The sensor head of a driverless forklift has a dark grey plastic nose, and its two flat flanks are to carry a lighter grey accent that won't wear or chip off like paint. From the upper front corner of a flank, its outline runs to 190 mm back, then to 174 back and 182 down, 50 back and 139 down, and 73 straight down; the edges at the front, at the top and underneath are rounded to a radius of 6 mm. The two flanks mirror each other, the truck works indoors, and 400 panels are needed a year.

An inlay coloured right through can't chip, and it saves masking and painting a formed shell. The panel is 2 mm ABS sheet, cut flat and glued on. Being the same plastic as the nose, it expands with it.

The outline follows the flank, set in by 6 mm at the top and along the two lower edges and by 5 mm at the front. That keeps it off the rounded edges, where a flat panel would lift and the glue line would gape. At the rear, where the nose ends in a plain rim, 2 mm is enough.

Corners have a radius of 2 mm, so none is sharp enough to catch and peel. The panel has no holes, and both faces are alike, so turned over it fits the other flank and one part serves both sides.

The part in FreeCAD (millimetres):

```python
"""Nose cheek. x runs back along the side of the nose, y up from the floor under the truck; the flank's upper front corner lies at (0, 1851.35)."""

import math
import FreeCAD as App
import Part
from FreeCAD import Vector

P6 = 6.35


def sin(a):
    return math.sin(math.radians(a))


def tan(a):
    return math.tan(math.radians(a))


HEAD_Z, SHELL, PILLAR_H = 1722, 3, 120
HEAD_DECK = HEAD_Z + P6
HEAD_TOP = HEAD_DECK + PILLAR_H + SHELL
CROWN_LEAN = 4
NOSE_HALF, NOSE_Y, NOSE_REAR, NOSE_REAR_HALF, CHIN = 46, 5, 150, 152, [(5, 1778), (45, 1712), (150, 1668)]


def inset(corners, by):
    """A counter-clockwise polygon with each edge moved in: by one distance, or by one for each edge."""
    by = by if isinstance(by, list) else [by] * len(corners)
    lines = []
    for a, b, d in zip(corners, corners[1:] + corners[:1], by):
        n = Vector(a[1] - b[1], b[0] - a[0], 0).normalize()
        lines.append((n.x, n.y, n.x * a[0] + n.y * a[1] + d))
    return [((c * e - f * b) / (a * e - d * b), (a * f - d * c) / (a * e - d * b)) for (a, b, c), (d, e, f) in zip(lines[-1:] + lines, lines)]


NOSE_SWEEP = math.degrees(math.atan2(NOSE_REAR - NOSE_Y, NOSE_REAR_HALF - NOSE_HALF))

along = lambda y: (y - NOSE_Y) / sin(NOSE_SWEEP)
rim = lambda z: along(NOSE_REAR + (z - HEAD_DECK) * tan(CROWN_LEAN))
corners = inset([*((along(y), z) for y, z in CHIN[:2]), (rim(CHIN[2][1]), CHIN[2][1] + 2), (rim(HEAD_TOP), HEAD_TOP), (0, HEAD_TOP)], [6, 6, 2, 6, 5])
points = [Vector(x, y, -1) for x, y in corners]
panel = Part.Face(Part.makePolygon(points + points[:1])).extrude(Vector(0, 0, 2))
panel = panel.makeFillet(2, [e for e in panel.Edges if e.BoundBox.ZLength > 1])

result = panel
Part.show(result)
```
